A cabinet door lifts off when its sprung upper hinge pin is pulled down. This piece sits inside the door's upper hinge corner. It guides the 4 mm pin, seats its spring and ends its travel.

Work from the pin's axis and the level of the spring's lower end. The door's back face is 5.1 mm in front of the axis, and the inner face of its hinge-side edge is 4.6 mm to the left. Both are 0.91 mm steel, painted after welding, and the bend between them has an inside radius of 0.91 mm. The door's rim ends 6.5 mm behind the axis, and nothing may stand out past it. To the right there are 20 mm free.

The spring is 5.5 mm across and pushes up on a 7 mm clip on the pin. The clip's underside is 17 mm above the datum with the pin up, and must stop 7.5 mm lower. The pin stays straight for 5.5 mm below the datum.

The spring gives up to 6 N, the pin presses sideways with about 6 N, and a finger pulls against the stop. 3,000 a year, for indoor use.

Guide, spring seat and stop lie above one another on one axis, so a small channel with two level legs does all three jobs. It is cut from 1.52 mm DC01, bent twice, welded into the door's corner and painted with it.

The lower leg has a 4.3 mm hole, which still passes the 4 mm pin after painting, and the spring stands on it. The upper leg has a 5.9 mm hole: the 5.5 mm spring goes through, but the 7 mm clip cannot. The channel is 11 mm high, which puts its top 9.5 mm above the spring's seat, where the clip must stop after 7.5 mm.

Both legs run 4.6 mm left of the axis and meet the door's hinge-side edge, where they can be welded too. With the web on the right, each leg is then held at both ends when a finger pulls the clip against it. The channel is 10.2 mm wide: its front edges touch the door's back for welding, and its rear stays 1.4 mm inside the rim.

The front left corner of each leg is cut off by 1.5 mm at 45°, which clears the bend's 0.91 mm radius. A square corner would run 0.38 mm into the door's bend and keep the channel from seating against both faces.

CAD program (build123d, mm):

```python
"""Pin guide. A channel in the door's corner: its lower leg guides the pin and seats the spring, its upper leg stops the clip.
The origin is on the pin's axis at the lower leg's underside, 1.52 mm below the spring's lower end"""

from math import radians, sin
from build123d import *

WIDTH = 250
SHEET, HEAVY = 0.91, 1.52  # 20 and 16 gauge; every bend has one thickness as its inside radius
FRAME = 24
OPEN_X = WIDTH / 2 - FRAME
DOOR_GAP = 2.5
DOOR_Y = 1
DOOR_X = OPEN_X - DOOR_GAP
INSIDE_Y = DOOR_Y + SHEET
HINGE_X = -93
HINGE_Y = 7
PIN_HOLE = 4.3
PIN_GROOVE = 18.5
PIN_PULL = 7.5
PIN_SPRING = dict(wire=0.5, outer=5.5, fitted_length=PIN_GROOVE - HEAVY)
CUT = Mode.SUBTRACT


def disc(d, z0, z1, at=((0, 0),), draft=0, mode=Mode.ADD, plane=Plane.XY):
    """Round bosses or holes of diameter d at z0, narrowing by the draft toward z1."""
    radii = (d / 2, d / 2 - abs(z1 - z0) * sin(radians(draft)))[:: 1 if z1 > z0 else -1]
    with Locations(plane.offset((z0 + z1) / 2)), Locations(*at):
        Cone(*radii, abs(z1 - z0), mode=mode) if draft else Cylinder(d / 2, abs(z1 - z0), mode=mode)


def folded(points, t, z0, z1, plane=Plane.XY):
    """Sheet folded along its middle line, from z0 to z1."""
    with BuildSketch(plane.offset(z0)) as section:
        with BuildLine():
            FilletPolyline(*points, radius=1.5 * t)
        trace(line_width=t)
    extrude(section.sketch, z1 - z0, dir=plane.z_dir)


x, y, top = SHEET - DOOR_X - HINGE_X, HINGE_Y - INSIDE_Y, PIN_GROOVE - PIN_PULL
with BuildPart() as part:
    folded([(x, HEAVY / 2), (9, HEAVY / 2), (9, top - HEAVY / 2), (x, top - HEAVY / 2)], HEAVY, -y, y, Plane.XZ)
    chamfer(part.edges().filter_by(Axis.Z).group_by(Axis.X)[0].group_by(Axis.Y)[0], 1.5)  # the legs' front left corners clear the door's bend
    disc(PIN_HOLE, 0, HEAVY, mode=CUT)
    disc(PIN_SPRING["outer"] + 0.4, top - HEAVY, top, mode=CUT)

result = part.part
```
